A work lamp on a machine's sloping front hood needs a roof and a wall on its right. A second sheet piece closes its back and left. Datum is the middle of the lamp's back face. The lamp is 90 mm long, 88 wide and 84 high, with a lens that stands out 15 mm more, and it shines forward. The back piece's inner face is at the datum; its left wall's inner face is 48 mm to the left and ends 48 mm up. In the plane of the lamp's back the hood's surface is 52.5 mm below the datum, and it falls forward at 28°. The piece is welded to the hood and to its partner. Branches and rain hit it. Two per machine, 600 a year.

Two flat faces that meet at a right angle are one bend, so I make roof and wall from a single laser-cut blank of 2 mm DC01. It bends with a 2 mm inside radius, welds easily and takes powder coat with the rest of the hood.

The roof's underside lies 48 mm above the datum, 6 mm over the lamp. The wall's inner face lies 48 mm to the right, 4 mm from it. The roof meets the partner's left wall edge to edge, which leaves an open corner for the weld.

The wall's lower edge is cut to the hood's 28° slope, so it sits down without trimming. Its front edge leans forward from 78 mm ahead at the foot to 112 mm at the roof. The roof therefore reaches 7 mm past the lens and shields it from above.

CAD program (build123d, mm):

```python
"""Lamp pod. Roof and right wall of a lamp's hood.
x runs forward, y to the left and z up; the datum, the middle of the lamp's back face, lies at (210, 0, 968)."""

import math
from build123d import *

SHEET = 2
BROW = (25, 1013)
TIP = (305, 862)
POD_X = (210, 288, 322)
POD_TOP = 1016
POD_W = 96
SIDES = (-1, 1)


def slope(a, b):
    return math.degrees(math.atan2(b[1] - a[1], b[0] - a[0]))


def between(a, b, x):
    """The second value on the line from a to b where the first is x."""
    return a[1] + (b[1] - a[1]) * (x - a[0]) / (b[0] - a[0])


def folded(facets, inside, thickness=SHEET, radius=SHEET):
    """A sheet that lies on these flat facets, away from the point inside, bent where two of them share an edge."""
    facets, solids = [[Vector(p) for p in facet] for facet in facets], []
    flats = [list(facet) for facet in facets]
    areas = [sum((a.cross(b) for a, b in zip(f, f[1:] + f[:1])), Vector()).normalized() for f in facets]
    normals = [n if n.dot(f[0] - Vector(inside)) > 0 else -n for n, f in zip(areas, facets)]
    edges = [(k, i, (i + 1) % len(f)) for k, f in enumerate(facets) for i in range(len(f))]
    for k, i, j in edges:
        a, b = facets[k][i], facets[k][j]
        for m, p, q in edges:
            if m > k and a in (facets[m][p], facets[m][q]) and b in (facets[m][p], facets[m][q]):
                along, angle = (b - a).normalized(), normals[k].get_angle(normals[m])
                back = radius * math.tan(math.radians(angle / 2))
                inward = {n: areas[n].cross(facets[n][v] - facets[n][u]).normalized() for n, u, v in ((k, i, j), (m, p, q))}
                ends = []
                for end, sign in ((a, 1), (b, -1)):
                    corners = [(n, facets[n].index(end)) for n in (k, m)]
                    leaving = [(facets[n][(c + s) % len(facets[n])] - end, n) for n, c in corners for s in SIDES]
                    short = max(0, *(sign * back * e.dot(along) / e.dot(inward[n]) for e, n in leaving if e.dot(inward[n]) > 1e-6))
                    ends.append(end + along * (sign * short))
                    for n, c in corners:
                        flats[n][c] = ends[-1] + inward[n] * back
                root = [e + inward[k] * back for e in ends]
                section = Face(Wire.make_polygon([*root, *(r + normals[k] * thickness for r in root[::-1])]))
                solids.append(Solid.revolve(section, angle, Axis(root[0] - normals[k] * radius, normals[k].cross(normals[m]))))
    solids += [Solid.extrude(Face(Wire.make_polygon(f)), n * thickness) for f, n in zip(flats, normals)]
    return solids[0].fuse(*solids[1:], tol=1e-5) if solids[1:] else solids[0]


def at_y(point, y):
    return point[0], y, point[1]


def pod_foot(x):
    return x, between(BROW, TIP, x) + SHEET / math.cos(math.radians(slope(BROW, TIP)))


LAMP_Z = POD_TOP - 48


def pod_wall(side, back, top):
    toe, peak = POD_X[1:]
    return [at_y(p, side * POD_W / 2) for p in ((back, top), (peak, top), pod_foot(toe), pod_foot(back))]


right, left = (pod_wall(s, POD_X[0], POD_TOP) for s in SIDES)
with BuildPart() as pod:
    add(folded([right[:2] + left[1::-1], right], (POD_X[1], 0, LAMP_Z)))

result = pod.part
```
